For 400 robots a year we need the plate by which a display platform bolts to the tool flange.

The flange follows ISO 9409-1-125-6-M10: 160 mm across, six M10 on a 125 mm circle, a recess of 80 mm in the middle, and a 10 mm dowel on that circle which stands out by 13 mm. On the plate's front a steel box tube, 80 wide and 50 high, is welded square to it, its top level with the flange's centre. The six screws must stay reachable beside the tube.

Platform and exhibit bend the joint with 300 N m at rest, and about twice that in quick moves.

The flange's face lies 225 mm from the wrist's bend axis. The wrist bends by 130° and the flange turns all the way round. The plate must then clear the robot's forearm end, 192 mm across, which starts 225 mm behind the bend axis.

The plate is welded to a mild steel tube, so it is S235 too, cut by laser. The six 11 mm holes and the reamed dowel hole are made in a jig.

It is 220 × 160 mm with fully round ends. With the wrist bent to 130°, a point 110 mm off the flange's centre passes over 5 mm from the forearm's end. Square corners would lie 136 mm out and hit it.

The thickness is 15 mm, so the dowel doesn't stand through. 300 N m on a 50 mm tube pull its top edge with about 6.5 kN, some 33 mm from the nearest screws. Over the 108 mm between these that bends the plate with about 53 MPa, and twice that in quick moves, which S235 bears.

The tube's footprint lies inside the ring of screws, and the screw heads keep 4 mm or more from it.

The model, in FreeCAD:

```python
"""Adapter plate, drawn lying on its back: the origin is the flange's centre on its face, the front looks to +z, and the tube's height runs along y, its width along x."""

import math
import FreeCAD as App
import Part
from FreeCAD import Vector

CLEAR = {3: 3.4, 4: 4.5, 5: 5.5, 6: 6.6, 8: 9, 10: 11, 12: 13.5, 16: 17.5, 20: 22}
TOOL_PCD = 125
ADAPTER = (220, 160)
ADAPTER_T = 15


def polar(r, angle):
    return r * math.cos(math.radians(angle)), r * math.sin(math.radians(angle))


def circle_of(pcd, angles, z=0):
    """The points of a bolt circle."""
    return [Vector(*polar(pcd / 2, a), z) for a in angles]


TOOL_SCREWS = range(30, 360, 60)

r = ADAPTER[1] / 2
x = ADAPTER[0] / 2 - r
edge = Part.Wire([
    Part.LineSegment(Vector(-x, -r, 0), Vector(x, -r, 0)).toShape(),
    Part.Arc(Vector(x, -r, 0), Vector(x + r, 0, 0), Vector(x, r, 0)).toShape(),
    Part.LineSegment(Vector(x, r, 0), Vector(-x, r, 0)).toShape(),
    Part.Arc(Vector(-x, r, 0), Vector(-x - r, 0, 0), Vector(-x, -r, 0)).toShape(),
])
plate = Part.Face(edge).extrude(Vector(0, 0, ADAPTER_T))

flange_screws = [Part.makeCylinder(CLEAR[10] / 2, ADAPTER_T + 2, at) for at in circle_of(TOOL_PCD, TOOL_SCREWS, -1)]
dowel = [Part.makeCylinder(10 / 2, ADAPTER_T + 2, at) for at in circle_of(TOOL_PCD, [0], -1)]

result = plate.cut(flange_screws + dowel)
Part.show(result)
```
